A solenoid needs a former for 2,750 turns of 0.18 mm enamelled copper wire, which give off up to 2.1 W in a closed steel can; 3,000 a year are to be made. Centred on the coil's axis, a steel core 9 mm in diameter runs through it from end to end, and the can round it is 20 mm in bore and 35 high inside. On top of the former lies a foam pad, 2 mm thick when free, which the can should squeeze by about 30% so that nothing rattles.

The squeezed pad takes 1.4 mm, so the bobbin is 33.6 mm long. Glass-filled PBT stands the coil's heat and stays stiff in thin walls.

The barrel is 11.2 mm outside, with walls of 0.95 mm in the middle and about 0.8 near the ends. Wound to 19 mm, the window is 31.4 x 3.9 = 122 mm². The copper fills 70 mm² of it, or 57%, which a winding machine reaches without layering every turn perfectly. Cheeks 19.6 mm in diameter keep the wire at least 0.3 mm off the can.

The mould's halves part along the axis, so the inner faces of the cheeks slope by 0.1 mm, from 1.1 thick at the barrel to 1.0 at the rim. Two core pins meet in the middle of the bore. With 0.6° of draft it is 9.3 mm there and 9.65 at the ends, clear of the core throughout.

The model, in build123d:

```python
"""Bobbin."""

from math import radians, tan
from build123d import *

BOBBIN_D, BOBBIN_L, BOBBIN_BORE, BARREL_D, CHEEK_T, CHEEK_DRAFT = 19.6, 33.6, 9.3, 11.2, 1, 0.1
COIL_L = BOBBIN_L - 2 * (CHEEK_T + CHEEK_DRAFT)
DRAFT = 0.6

half = BOBBIN_L / 2
mouth = BOBBIN_BORE / 2 + half * tan(radians(DRAFT))
with BuildPart() as bobbin:
    with BuildSketch(Plane.XZ):
        Polygon((BOBBIN_BORE / 2, 0), (BARREL_D / 2, 0), (BARREL_D / 2, COIL_L / 2), (BOBBIN_D / 2, half - CHEEK_T),
                (BOBBIN_D / 2, half), (mouth, half), align=None)
        mirror(about=Plane.XZ)
    revolve(axis=Axis.Z)

result = bobbin.part
```
